Inside a robot's telescopic shaft, a piston keeps the end of the inner half centred in a carbon tube. This ring runs between piston and tube.

- Tube bore: 86 mm H8, smooth carbon-epoxy.
- Piston: aluminium, with a seat 71.85 mm across, between a 78 mm rim below and stops above that are 10 mm apart.
- The ring goes on from the end before the stops are fitted.
- Motion: strokes of up to about 450 mm, many times a minute, without oil or grease.
- Side load: about 60 N, from 1.5 kg of shaft swung at 4 g.
- Play in the tube should stay near 0.1 mm, and the ring must not jam between 5 and 40 °C.
- 100 a year.

It has to run dry on carbon, so I take acetal. The trouble with acetal is heat. From 20 to 40 °C a closed ring of this size would grow 86 × 0.00011 × 20 = 0.19 mm and jam in the tube.

So the ring is slit, 3 mm wide. Warmed to 40 °C, the ring first fills its 0.08 mm of play; then the tube closes the slit by about 0.34 mm and the outside stays as the tube leaves it. The wall still thickens and the piston grows, together about 0.06 mm on the diameter. The play between tube, ring and piston, 0.11 mm in all at 20 °C, takes that up.

The outside is 85.92 mm, 0.08 mm under the tube. The length is 9.8 mm, with 0.2 mm of end play between rim and stops. At 60 N the pressure is below 0.1 MPa. Running face and bore are turned from tube in one chucking, so the wall is even, and the slit is cut last.

The bore is 71.88 mm, only 0.03 mm over the piston's seat, because the ring's float on the piston counts as play too. With a bore of 72 mm the piston could move 0.08 + 0.15 = 0.23 mm in the tube at 20 °C and 0.28 mm at 5 °C, where about 0.1 mm is asked. With 71.88 mm the play is 0.08 + 0.03 = 0.11 mm at 20 °C and 0.16 mm at 5 °C, where the piston spreads the slit a little. A tube at the top of H8 adds 0.05 mm. At 40 °C 0.05 mm is left, or 0.03 mm with the thickest wall, so the ring still runs free. For this the wall is held to 7.02 ±0.01 mm, and I ask the piston's designer to keep the seat no larger than 71.85 mm.

The model, in build123d:

```python
"""Piston ring."""

import math
from build123d import *

LEAD = 0.5                   # lead-in chamfer
TUBE_D = 90
TUBE_WALL = 2
TUBE_BORE = TUBE_D - 2 * TUBE_WALL
PISTON = 12
SLIT = 3
PISTON_D = 71.85             # the ring's seat
PISTON_RIM = 2
RING_PLAY = 0.08
RING_FLOAT = 0.03            # on the piston; it adds to the play in the tube
RING_LENGTH = PISTON - PISTON_RIM - 0.2
RING_OUTSIDE = [((TUBE_BORE - RING_PLAY) / 2, RING_LENGTH, LEAD), ((TUBE_BORE - RING_PLAY) / 2, 0, LEAD)]
RING_BORE = [((PISTON_D + RING_FLOAT) / 2, 0, LEAD), ((PISTON_D + RING_FLOAT) / 2, RING_LENGTH)]


def chamfered(points):
    """The corners of a half section; a third number at a corner is its chamfer."""
    out = []
    for k, (r, z, *size) in enumerate(points):
        if not size:
            out.append((r, z))
            continue
        for other in (points[k - 1], points[(k + 1) % len(points)]):
            share = size[0] / math.hypot(other[0] - r, other[1] - z)
            out.append((r + (other[0] - r) * share, z + (other[1] - z) * share))
    return out


def turned(points, on=Plane.XY, mode=Mode.ADD):
    """Revolves a half section of (radius, height) about the normal of a plane."""
    with BuildSketch(Plane(on.origin, x_dir=on.x_dir, z_dir=-on.y_dir)) as half:
        with BuildLine():
            Polyline(*chamfered(points), close=True)
        make_face()
    revolve(half.sketch, Axis(on.origin, on.z_dir), mode=mode)


def slit(d, length):
    """Opens a ring on its +x side."""
    Box(d, SLIT, 3 * length, align=(Align.MIN, Align.CENTER, Align.CENTER), mode=Mode.SUBTRACT)


with BuildPart() as ring:
    turned(RING_OUTSIDE + RING_BORE)
    slit(TUBE_BORE, RING_LENGTH)

result = ring.part
```
